- Two a year are needed of a cover that closes the lightening windows at the rear end of one satellite wall against sunlight.
- Datum: middle of the wall's width, at the satellite's front face; y runs to the rear.
- The wall is flat and lies in a recess 83 wide between two rails. It ends at y 321, where the rear plate's edge stands 2 above it. A solar panel board on the same wall ends at y 274.
- Two posts of a folded wing, 7 across, stand on the bare wall at x ±16, y 299.5. They move up to 1 either way along y with heat.
- A socket's nut, 8 across flats, sits on the wall at x 0, y 310.5.
- The folded wing's back lies 2.8 above the wall.
- Wall screws at x ±28, y 317 lie flush and must be reachable for service.

This cover carries no load, but it must stay thin under the wing and come off for service. A flat sheet of 0.5 PET does that and leaves 2.3 under the wing. It must be an opaque amber grade, as clear PET lets most of the sunlight through. It is taped at its edges, so it peels away from the screws. Laser cutting needs no die.

The outline is 82.6 x 46.5 with corners of 1. That leaves 0.2 to each rail and 0.5 to the panel board, and it runs to the end of the wall.

The posts must land on metal, not on film. Holes of 7 + 2 x 1 = 9 across would leave nothing at the ends of their travel for placing the sheet by hand. Taped 0.5 too far forward, against the panel board, it would put 0.5 of film under a post. So the holes are 11 across: that leaves 1 at each end of the travel, and still 0.5 with the sheet so misplaced. The nut measures 9.2 over its corners, so a 12 hole leaves 1.4 all round. The film left between that hole and the rear edge is 4.5 wide.

The part in FreeCAD (millimetres):

```python
"""Port blanket."""

import FreeCAD as App
import Part
from FreeCAD import Vector

OVER_FEET = 340.5  # three units, CubeSat Design Specification
FRONT_FOOT_H = 8
REAR_FOOT_H = 8.5
BODY_L = OVER_FEET - FRONT_FOOT_H - REAR_FOOT_H
END_T = 3
WALL_REAR = BODY_L - END_T
HINGE_AFT = 14.5
WING_TIP = 291
PANEL_AFT = 122
PANEL_L = 152
TIP_W = 6
POST_U, POST_R = 16, WING_TIP - TIP_W  # tie posts, on the wing's back: one takes the cord, one works a switch
POST_AFT = HINGE_AFT + POST_R
FILM = 0.5
BLANKET_W = 82.6
BLANKET_GAP = 0.5
BLANKET_HOLE = 11  # a post is 7 across and moves 1 each way; 1 more at each end is for placing the sheet by hand
BLANKET_PORT = 12
JACK_AFT = 310.5
WALL_POST_HOLES = [(-POST_U, POST_AFT), (POST_U, POST_AFT)]
start = PANEL_AFT + PANEL_L + BLANKET_GAP
end = WALL_REAR
port = True

blanket = Part.makeBox(BLANKET_W, end - start, FILM, Vector(-BLANKET_W / 2, start, 0))
corners = [e for e in blanket.Edges if e.BoundBox.ZLength > FILM / 2]
blanket = blanket.makeFillet(1, corners)
if end > POST_AFT:
    for x, y in WALL_POST_HOLES:
        blanket = blanket.cut(Part.makeCylinder(BLANKET_HOLE / 2, FILM + 2, Vector(x, y, -1)))
if port:
    blanket = blanket.cut(Part.makeCylinder(BLANKET_PORT / 2, FILM + 2, Vector(0, JACK_AFT, -1)))

result = blanket
Part.show(result)
```
